Copper coils are wound straight onto an 18-tooth motor core. This part keeps the wire off the steel at each end of the core, and one design must serve both ends.

Measured from the core's end face and the motor's axis:
- Teeth are 3.2 mm wide, slot floors lie at 16.4 mm radius, and tooth tips end at 25.5 mm.
- Each coil lies between 17.3 and 24 mm radius and builds up to 1.75 mm thick; it must not slide off either way.
- A film 0.125 mm thick lines each slot and ends flush with the core. Along the slot floor it stands 0.7 mm off the steel, at 17.1 mm radius.
- At one end, three pins of 0.8 × 4.5 mm take the winding's starts, at 16.4 mm radius, midway between teeth.
- At one end a flange of 15 mm radius lies against the core. Otherwise the nearest neighbour beyond that radius is 3 mm from the end face, save a soft pad that lies on one coil, out to 24 mm radius. Magnets turn at 25.9 mm radius.
- Winding varnish is baked on. Quantity: 100,000 a year.

PA6 is tough enough for thin walls under winding tension and takes baked varnish. It is injection moulded, parted at the face that lies on the core.

A plate 0.7 mm thick covers each tooth and overhangs it by 0.15 mm a side, so the turns stand clear of the film's ends. A ring on the inside and a fence on every tooth tip keep the coil in place. Both rise 2.5 mm from the core: above the coil's 2.45 mm, and 0.5 mm short of the nearest neighbour. The tips stop at 25.2 mm radius, inside the steel.

Tabs 2.5 mm long and 0.67 mm thick reach along the slot floors, under the film, and set the part square on the core before winding.

The pins press into holes of 0.77 mm, 1.8 mm deep. There is a hole at all 18 slots though only three are used, so the part fits either end and any way round.

CAD program (FreeCAD, mm):

```python
"""End insulator. Origin: the middle of the face that lies on the stack."""

import math
import FreeCAD as App
import Part
from FreeCAD import Vector

SLOTS = 18
SLOT_PITCH = 360 / SLOTS
STATOR_R = 25.5
TOOTH_WIDTH, SHOE_X, SLOT_FLOOR_R, SLOT_MOUTH = 3.2, 24.2, 16.4, 1.8
SLOT_CORNER, SHOE_CORNER = 0.5, 0.3
BOND = 0.03
END_PLATE_T, END_WALL_HIGH = 0.7, 2.5
END_RING_R, END_TIP_R, END_FENCE_WIDTH = 15.4, 25.2, 5
END_OVERHANG = 0.15  # holds the turns off the liners' ends
TAB_T, TAB_DEPTH = 0.7, 2.5  # a tab on each slot's floor sets the insulator on the stack
COIL_FROM = 17.3
PIN_D = 0.8
PIN_R = 16.4
PIN_SUNK = 1.8
PIN_TIGHT = 0.03

O, Z = Vector(0, 0, 0), Vector(0, 0, 1)


def polar(r, degrees):
    return r * math.cos(math.radians(degrees)), r * math.sin(math.radians(degrees))


def slot_outline(tooth, floor):
    """One slot about +x, between teeth of that width, as corners with their radii."""
    c, s = polar(1, SLOT_PITCH / 2)
    shoe_half = (SHOE_X * s - SLOT_MOUTH / 2) / c
    side = [(floor, (floor * s - tooth / 2) / c, SLOT_CORNER), (SHOE_X * c + tooth / 2 * s, SHOE_X * s - tooth / 2 * c, SHOE_CORNER),
            (SHOE_X * c + shoe_half * s, SLOT_MOUTH / 2, SHOE_CORNER), (STATOR_R + 0.5, SLOT_MOUTH / 2, SHOE_CORNER)]
    return [(x, -y, r) for x, y, r in side] + side[::-1]


def rounded_face(outline):
    """A face from corners with their radii."""
    points = [Vector(x, y, 0) for x, y, r in outline]
    arcs = []
    for i, (x, y, r) in enumerate(outline):
        p = points[i]
        u = (points[i - 1] - p).normalize()
        v = (points[(i + 1) % len(points)] - p).normalize()
        half = u.getAngle(v) / 2
        setback = r / math.tan(half)
        middle = (u + v).normalize() * (r / math.sin(half) - r)
        arcs.append((p + u * setback, p + middle, p + v * setback))
    edges = []
    for i, (start, middle, end) in enumerate(arcs):
        edges.append(Part.Arc(start, middle, end).toShape())
        edges.append(Part.LineSegment(end, arcs[(i + 1) % len(arcs)][0]).toShape())
    return Part.Face(Part.Wire(edges))


def slots(tooth, floor):
    slot = rounded_face(slot_outline(tooth, floor))
    return Part.makeCompound([slot.rotated(O, Z, (i + 0.5) * SLOT_PITCH) for i in range(SLOTS)])


def polygon(flat_r, rotation=0):
    """A face with a side for each slot, its first corner at that angle."""
    r = flat_r / math.cos(math.pi / SLOTS)
    points = [Vector(*polar(r, rotation + i * SLOT_PITCH), 0) for i in range(SLOTS)]
    return Part.Face(Part.makePolygon(points + points[:1]))


gaps, room = slots(TOOTH_WIDTH + 2 * END_OVERHANG, SLOT_FLOOR_R + TAB_T), slots(TOOTH_WIDTH + 2 * BOND, SLOT_FLOOR_R + BOND)

plate = Part.makeCylinder(STATOR_R, END_PLATE_T).cut(gaps.extrude(Vector(0, 0, END_PLATE_T)))

down = Vector(0, 0, -TAB_DEPTH)
tabs = polygon(SLOT_FLOOR_R + TAB_T).extrude(down).common(room.extrude(down))

# a fence on each shoe and a ring inside keep the turns on the teeth
fence = Part.makeBox(END_TIP_R - SHOE_X, END_FENCE_WIDTH, END_WALL_HIGH, Vector(SHOE_X + 0.1, -END_FENCE_WIDTH / 2, 0))
fences = [fence.rotated(O, Z, i * SLOT_PITCH) for i in range(SLOTS)]
wall = polygon(COIL_FROM - 0.1, SLOT_PITCH / 2).extrude(Vector(0, 0, END_WALL_HIGH))

insulator = plate.multiFuse([wall] + tabs.Solids + fences).removeSplitter()

# trim to the tip circle and open the middle
bottom, height = Vector(0, 0, -TAB_DEPTH - 1), TAB_DEPTH + END_WALL_HIGH + 2
tip = Part.makeCylinder(END_TIP_R, height, bottom).rotated(O, Z, SLOT_PITCH / 2)  # its seam falls in a slot's mouth
insulator = insulator.common(tip).cut(Part.makeCylinder(END_RING_R, height, bottom))

# one at each slot, so that it fits any way round
pins = [Part.makeCylinder((PIN_D - PIN_TIGHT) / 2, PIN_SUNK, Vector(*polar(PIN_R, (i + 0.5) * SLOT_PITCH), END_WALL_HIGH - PIN_SUNK))
        for i in range(SLOTS)]
insulator = insulator.cut(Part.makeCompound(pins))

result = insulator.removeSplitter()
Part.show(result)
```
